Cool two M.2 drives, 6.6 W together, with a small fan set into this part; 20,000 a year, indoors.

Datum, in mm: x from the two bracket-end posts, y from the midline, z up from the flat underside.

- **Room:** x -12 to 111, y ±28.4, z up to 9.7.
- **Posts:** rims 5.8 across at x = 0 and 106, y = ±25.5.
- **Hold-down:** 3.0 shanks on the posts' axes; heads 7.5 across, undersides at z = 7.7. Each 4.8 spring gives 8.3 N at 5.7 long.
- **Pads:** underneath, 20 wide, at y = ±11.25, x = 14.3 to 107.3.
- **Fan:** axis x = 90.2, y = 0. Its base seats at z = 1.7. Three M1.6 x 2.5 screws pass through 0.9 legs at radius 16, at 52°, 180° and -52° from +x. Blades are 36 across, z = 4.3 to 9.2. The lead leaves toward +x in a guide 6.2 wide.

Long parallel fins and a flat base suit an extrusion, so I use 6063-T6, sawn to 114.5 and anodised. It is 56.5 wide and 9.0 high.

The plate is 2.0 thick, which gives the springs their 5.7 length under the heads. Its 3.4 holes clear the shanks by 0.2 all round. Ten fins at 3.5 pitch taper from 1.6 to 1.2, with round roots that help the die. The outer two carry folded lips, which end 1.9 short of the screw heads.

A milled pocket 42 across leaves 3.0 round the blades, where air can turn into the fins. Its floor is 1.7 thick. The fan screws reach 1.6 into it, one diameter of thread, and stop 0.1 short of the pads. A 21 wide mouth lets the lead out.

Eight curved cuts, 2.0 wide and 4.6 deep, cross the fins. They leave 2.4 of fin standing on the plate.

The part in CadQuery (millimetres):

```python
"""Heat sink. Here x starts at the sawn bracket end, 4.8 before the brief's x = 0 on the posts; y and z are the brief's."""

from math import cos, radians, sin
import cadquery as cq

SINK_L, SINK_W, SINK_H, PLATE_T = 114.5, 56.5, 9.0, 2.0
FINS, FIN_PITCH, FIN_TIP, FIN_ROOT, TIP_R, ROOT_R = 10, 3.5, 1.2, 1.6, 0.4, 0.8
WING_FLAT, WING_OUT, WING_DROP, WING_T = 1.9, 4.7, 4.3, 1.1
CUTS, CUT_X, CUT_PITCH, CUT_R, CUT_W, CUT_DEEP, CUT_SPAN = 8, 6.7, 8.5, 27.0, 2.0, 4.6, 52
FAN_X, POCKET_D, FLOOR_T, MOUTH_W, WING_GAP = 95.0, 42.0, 1.7, 21.0, 27.0
SPRUNG_X, SPRUNG_DX, SPRUNG_DY, SPRUNG_HOLE = 4.8, 106.0, 51.0, 3.4
SPRUNG = [(SPRUNG_X + i * SPRUNG_DX, j * SPRUNG_DY / 2) for i in (0, 1) for j in (1, -1)]
FAN_SCREW_D = 1.6
FAN_SCREW_R = 16.0
FAN_SCREW_ANGLES = (52, 180, -52)
FAN_SCREWS = [(FAN_SCREW_R * cos(radians(a)), FAN_SCREW_R * sin(radians(a))) for a in FAN_SCREW_ANGLES]


def sink_corners():
    """The extruded section: tapered fins with round roots, and a wing on each outer fin."""
    half = []
    for k in range(FINS // 2):
        y = (k + 0.5) * FIN_PITCH
        half += [(y - FIN_ROOT / 2, PLATE_T, ROOT_R), (y - FIN_TIP / 2, SINK_H, TIP_R)]
        if k < FINS // 2 - 1:
            half += [(y + FIN_TIP / 2, SINK_H, TIP_R), (y + FIN_ROOT / 2, PLATE_T, ROOT_R)]
    knee, out = (y - FIN_TIP / 2 + wide for wide in (WING_FLAT, WING_OUT))
    web, end = y + FIN_ROOT / 2, SINK_H - WING_DROP
    under = SINK_H + knee - WING_T / cos(radians(45))
    half += [(knee, SINK_H, TIP_R), (out, SINK_H + knee - out, WING_T), (out, end, TIP_R), (out - WING_T, end, TIP_R),
             (out - WING_T, under - out + WING_T, TIP_R), (web, under - web, TIP_R), (web, PLATE_T, TIP_R), (SINK_W / 2, PLATE_T), (SINK_W / 2, 0)]
    return half[::-1] + [(-c[0], *c[1:]) for c in half]


def corner_edges(body, corners):
    """The long edges of the extrusion that run through the given section corners."""
    return body.edges("|X").filter(
        lambda e: any(abs(e.Center().y - c[0]) < 1e-3 and abs(e.Center().z - c[1]) < 1e-3 for c in corners)
    )


corners = sink_corners()
sink = cq.Workplane("YZ").polyline([c[:2] for c in corners]).close().extrude(SINK_L)
for radius in (ROOT_R, TIP_R, WING_T):
    sink = corner_edges(sink, [c for c in corners if c[2:] == (radius,)]).fillet(radius)

# One arc-shaped slot with round ends, repeated along the fins
a = radians(180 - CUT_SPAN)
outer, inner = CUT_R + CUT_W / 2, CUT_R - CUT_W / 2
tip_x = CUT_R * cos(a) + CUT_W / 2 * sin(a)
tip_y = CUT_R * sin(a) - CUT_W / 2 * cos(a)
slot = (
    cq.Workplane("XY", origin=(CUT_X + CUT_R, 0, SINK_H))
    .moveTo(outer * cos(a), outer * sin(a))
    .threePointArc((-outer, 0), (outer * cos(a), -outer * sin(a)))
    .threePointArc((tip_x, -tip_y), (inner * cos(a), -inner * sin(a)))
    .threePointArc((-inner, 0), (inner * cos(a), inner * sin(a)))
    .threePointArc((tip_x, tip_y), (outer * cos(a), outer * sin(a)))
    .close()
    .extrude(-CUT_DEEP)
)
for k in range(CUTS):
    sink = sink.cut(slot.translate((k * CUT_PITCH, 0, 0)))

# Fan pocket, its mouth and the gap in the wings
fan_floor = cq.Workplane("XY", origin=(FAN_X, 0, FLOOR_T))
sink = (
    sink.cut(fan_floor.circle(POCKET_D / 2).extrude(SINK_H))
    .cut(fan_floor.box(POCKET_D, MOUTH_W, SINK_H, centered=(False, True, False)))
    .cut(
        cq.Workplane("XY", origin=(FAN_X, 0, PLATE_T))
        .box(WING_GAP, SINK_W, SINK_H, centered=(True, True, False))
    )
)

# Screw holes
sink = (
    sink.copyWorkplane(cq.Workplane("XY", origin=(FAN_X, 0, SINK_H)))
    .pushPoints(FAN_SCREWS)
    .hole(FAN_SCREW_D)
)
sink = (
    sink.copyWorkplane(cq.Workplane("XY", origin=(0, 0, SINK_H)))
    .pushPoints(SPRUNG)
    .hole(SPRUNG_HOLE)
)

result = sink
```
